On a pressure cooker's lid handle, a red pin rises when there is pressure inside; this part frames the pin and keeps it from falling out. It lies in a recess 29.4 × 26.4 mm, with corner radii of 10 mm at the front and 4 mm at the rear, reaching from 10.2 mm in front of the pin's axis to 19.2 mm behind it. Measured from the recess floor, the handle's surface is 3.5 mm up and the pin's top moves from 0.8 to 6.3 mm. The pin is 13 mm across the handle by 4.5 mm, with ears 16 mm long that must stay below. The floor has an opening 5.8 mm long and 21 mm wide, with a ledge facing down 8.5 mm below. It is fitted by hand without tools, 300,000 times a year, and meets steam.

Fitting by hand without tools suggests a snap, so I mould the plate in PA6-GF30 with two hooks. They hang down through the floor's opening and catch under the ledge with 0.2 mm of play. Each is about 9 mm long and 1 mm thick and bends some 0.45 mm on the way in: 1.5 × 1.05 × 0.45 / 8.7² is just under 1% strain.

At its foot the window is 13.7 × 5.4 mm. The pin passes freely, but its 16 mm ears cannot. Above that the window flares to about 20 × 10 mm, so a standing cook can look in at an angle. At rest the pin lies 2.7 mm below the plate's top; under pressure it stands 2.8 mm proud, which can be felt as well as seen.

The plate is 29 × 26 mm and gently crowned to follow the handle. It parts on its underside, and two slides form the hooks.

CAD program (CadQuery, mm):

```python
"""Window plate."""

import cadquery as cq

FLOAT_X = 95
PLATE_X, PLATE_W, PLATE_Z = (85, 114), 26, 148.2
BAR_T = 1.5
BAR_Z = 138
ROOF_Z = BAR_Z + BAR_T + 0.2
HOOK_T, BARB, HOOK_TIP, SNAP_PLAY = 0.9, 0.55, 2.4, 0.2
PLATE_HOOK = 9.5
INDICATOR = (13, 4.5)


def window(grow):
    """The rounded opening around the indicator, widened by grow."""
    return (
        cq.Sketch()
        .rect(INDICATOR[1] + 0.4 + 0.85 * grow, INDICATOR[0] + 1.1 * grow)
        .vertices()
        .fillet(2.2 + 0.25 * grow)
    )


def hooks(inner, root, catch, width):
    """Two snap hooks that hang from root with their barbs toward +y and -y."""
    face, tip = inner + HOOK_T, inner + HOOK_T + BARB
    side = [
        (inner, catch - HOOK_TIP),
        (inner - 0.15, root),
        (face, root),
        (face, catch),
        (tip, catch),
        (tip, catch - 0.8),
        (face - 0.2, catch - HOOK_TIP),
    ]
    hook = cq.Workplane("YZ").polyline(side).close().extrude(width / 2, both=True)
    return hook, hook.mirror("XZ")


plate_outline = (
    cq.Sketch()
    .rect(PLATE_X[1] - PLATE_X[0], PLATE_W)
    .vertices("<X")
    .fillet(10)
    .reset()
    .vertices(">X")
    .fillet(4)
    .reset()
)
plate = (
    cq.Workplane("XY", origin=(sum(PLATE_X) / 2 - FLOAT_X, 0, 0))
    .placeSketch(plate_outline)
    .extrude(5, taper=1)
)

crown = (
    cq.Workplane("XY")
    .cylinder(80, 130)
    .rotate((0, 0, 0), (0, 1, 0), 91.7)
    .translate((0, 0, 3.5 - 130))
)
plate = plate.intersect(crown)

funnel = (
    cq.Workplane("XY")
    .placeSketch(
        window(0.6).moved(cq.Location((0, 0, 0.8))),
        window(8).moved(cq.Location((0, 0, 4.2))),
    )
    .loft()
)
opening = cq.Workplane("XY").placeSketch(window(0.6)).extrude(0.8)
plate = plate.cut(funnel).cut(opening)

for hook in hooks(PLATE_HOOK, 0.5, ROOF_Z - PLATE_Z - SNAP_PLAY, width=4.5):
    plate = plate.union(hook)

result = plate
```
